Positions in mm: x from the centre line, height above the floor, depth outward from the chassis's rear face.

- Closes the battery tunnel of a mobile robot (80 wide) and carries the rear covers, so that all come off together by hand.
- Holds back a 14 kg battery: about 70 N in a hard stop at 5 m/s².
- Chassis: M6 threads at x ±103, height 203, for thumb screws. Slots 158 wide in the plates at heights 155 to 161 and 282 to 287.
- Lower cover: hangs under height 155; M4 screws from below at x ±61, depth 51.
- Upper cover: lies on height 287; M4 screws from above at x ±70, depth 42.
- Light band, 276 long, heights 181 to 221 (224 over the middle 176), is glued on outside.
- Battery socket: 20 wide, heights 231 to 243; its lead loops out to depth 40, up to height 270.
- Keep clear: contact block at x −80 to −88, heights 222 to 253.
- 100 a year.

Two covers at two heights, a light and a battery stop can all hang on one folded sheet. It is laser-cut from 4.76 mm mild steel, and two edges are folded outward on the brake. The plate is thick enough to tap M4 directly, which saves nuts nobody could hold.

The web is 156 mm wide: 1 mm clear of the slots each side and 2 mm clear of the contact block. Below that block it grows wings to 276 mm, 36 high, which back the light band and take the thumb screws in 7 mm holes.

The lower fold reaches 58 mm out and the upper 52, so each passes its screws by 7 mm or more. A way 44 mm wide starts at height 228, just under the socket, and runs up through the upper fold. The plugged lead loops through it, so the carrier comes off before the battery is unplugged. Powder coat follows tapping, with the four M4 threads plugged: a coat in them would keep the screws out.

CAD program (CadQuery, mm):

```python
"""Hatch carrier. Shuts the battery in. Its folded edges carry the nose (the lower cover) and the upper rear cover, so that two thumb screws free them all.
Drawn in its place on the robot: z is the height above the floor, the chassis's rear face is y = -322, and depth runs outward along -y."""

import cadquery as cq

HALF_LONG = 393
PLATE = 4.76
CASTOR_HEIGHT = 155
FRAME_TOP = 287
TUNNEL_END = 322
CARRIER_HALF, CARRIER_LOW, CARRIER_HIGH, PLUG_WAY, PLUG_WAY_Z, BAR_HIGH = 78, 58, 52, 44, 228, 36
END_LIGHT_HALF = 138
KNOB_X = 103
KNOB_Z = 203
TAP_D = 4

NOSE_SCREWS = [(-61, -373), (61, -373)]
END_TABS = [(-70, -364), (70, -364)]


def carrier_outline(low, high):
    """A web with a wing for each thumb screw, and a way for the battery's plug, extruded to the carrier's depth."""
    rear = cq.Workplane("XZ", origin=(0, -TUNNEL_END, 0))
    web = rear.center(0, (low + high) / 2).rect(2 * CARRIER_HALF, high - low).extrude(CARRIER_LOW)
    wings = rear.center(0, KNOB_Z).rect(2 * END_LIGHT_HALF, BAR_HIGH).extrude(CARRIER_LOW).edges("|Y").fillet(3)
    knobs = rear.pushPoints([(-KNOB_X, KNOB_Z), (KNOB_X, KNOB_Z)]).circle(3.5).extrude(CARRIER_LOW)
    plug_way = rear.center(0, high).rect(PLUG_WAY, 2 * (high - PLUG_WAY_Z)).extrude(CARRIER_LOW).edges("|Y").fillet(6)
    return web.union(wings).cut(knobs).cut(plug_way)


high = FRAME_TOP - CASTOR_HEIGHT
middle = cq.Workplane("XY", origin=(0, -TUNNEL_END - 100, (CASTOR_HEIGHT + FRAME_TOP) / 2))
inside = middle.box(2 * END_LIGHT_HALF, 200 - 2 * PLATE, high - 2 * PLATE).edges("|X").fillet(PLATE)
upper_edge = cq.Workplane("XY", origin=(0, -HALF_LONG, KNOB_Z)).box(
    2 * CARRIER_HALF, HALF_LONG - TUNNEL_END - CARRIER_HIGH, FRAME_TOP - KNOB_Z, centered=(True, False, False)
)
nose_taps = cq.Workplane("XY", origin=(0, 0, CASTOR_HEIGHT)).pushPoints(NOSE_SCREWS).circle(TAP_D / 2).extrude(PLATE)
end_taps = cq.Workplane("XY", origin=(0, 0, FRAME_TOP)).pushPoints(END_TABS).circle(TAP_D / 2).extrude(-PLATE)

carrier = (
    middle.box(2 * END_LIGHT_HALF, 200, high)
    .edges("|X")
    .fillet(2 * PLATE)
    .cut(inside)
    .intersect(carrier_outline(CASTOR_HEIGHT, FRAME_TOP))
    .cut(upper_edge)
    .cut(nose_taps)
    .cut(end_taps)
)

result = carrier
```
